Needles of Ø5 x 27.8 roll directly on this pin, at Ø15.95, and it carries a planet wheel with up to 4.1 kN across it. It spans a 30.3 mm window between two walls of a steel carrier: the front wall offers 6.5 mm of blind depth, the rear one is 6.7 mm thick, and both can be bored to suit, the rear to Ø18 at most. The pin enters from the rear, must sit tight without screws, and may not stand out behind, where a bearing ring covers it. Its running surface must arrive unmarked. 6,000 a year, three in each gearbox.

The hard part is pressing a finished needle race through a tight hole without scoring it. The pin therefore has a Ø17 head for the rear wall, and its Ø15.95 race passes that wall's larger bore with half a millimetre to spare all round. Only the nose and the head are gripped.

A short cone joins the two diameters, and a 1 mm chamfer leads the nose in. Overall length is 43.2 mm, so the end stays 0.3 mm below the rear face.

Bearing steel 100Cr6, hardened through, suits rolling needles. Bending at mid span is about 60 MPa, so strength is not the limit.

With no flats or cross holes, the pin is turned from bar and plunge-ground centreless, race and head at once. That suits 6,000 a year. It also means no grease channel: the needles depend on their first fill.

The model, in CadQuery:

```python
"""Planet pin. The needles' inner race; z = 0 is the end that goes in first."""

import cadquery as cq

MOUNT_FACE = 65
EDGE = 0.3
ENTRY = 1
PLANET_W = 29
PLANET_PLAY = 0.3
FRONT_BEARING = (70, 100, 20)
PIN_D = 15.95  # it leaves 0.2 round the ring of needles, which so lock like an arch and stay in the planet without the pin
THRUST_WASHER = (16, 29, 1)  # AS 1629
RECESS_L = 0.5
JOURNAL_START = MOUNT_FACE
CAGE_START = JOURNAL_START + FRONT_BEARING[2]
FRONT_WALL = 8
WINDOW_START = CAGE_START + FRONT_WALL
WINDOW_L = PLANET_W + 2 * (THRUST_WASHER[2] - RECESS_L) + PLANET_PLAY
WINDOW_END = WINDOW_START + WINDOW_L
REAR_SEAT = 130  # the rear journal lies behind the pins and inside their circle, and its cone covers their ends
PIN_HEAD_D, PIN_DEPTH = 17, 6.5  # only nose and head are pressed: the race passes the rear wall untouched
PIN_START = WINDOW_START - PIN_DEPTH
PIN_L = REAR_SEAT - EDGE - PIN_START
PIN_OUTSIDE = [(PIN_D, 0), (PIN_D, WINDOW_END - PIN_START), (PIN_HEAD_D, WINDOW_END + ENTRY - PIN_START), (PIN_HEAD_D, PIN_L)]

pin = (
    cq.Workplane("XZ")
    .polyline([(0, 0), *[(d / 2, z) for d, z in PIN_OUTSIDE], (0, PIN_L)])
    .close()
    .revolve(360, (0, 0, 0), (0, 1, 0))
    .faces("<Z").edges().chamfer(ENTRY)
    .faces(">Z").edges().chamfer(EDGE)
)

result = pin
```
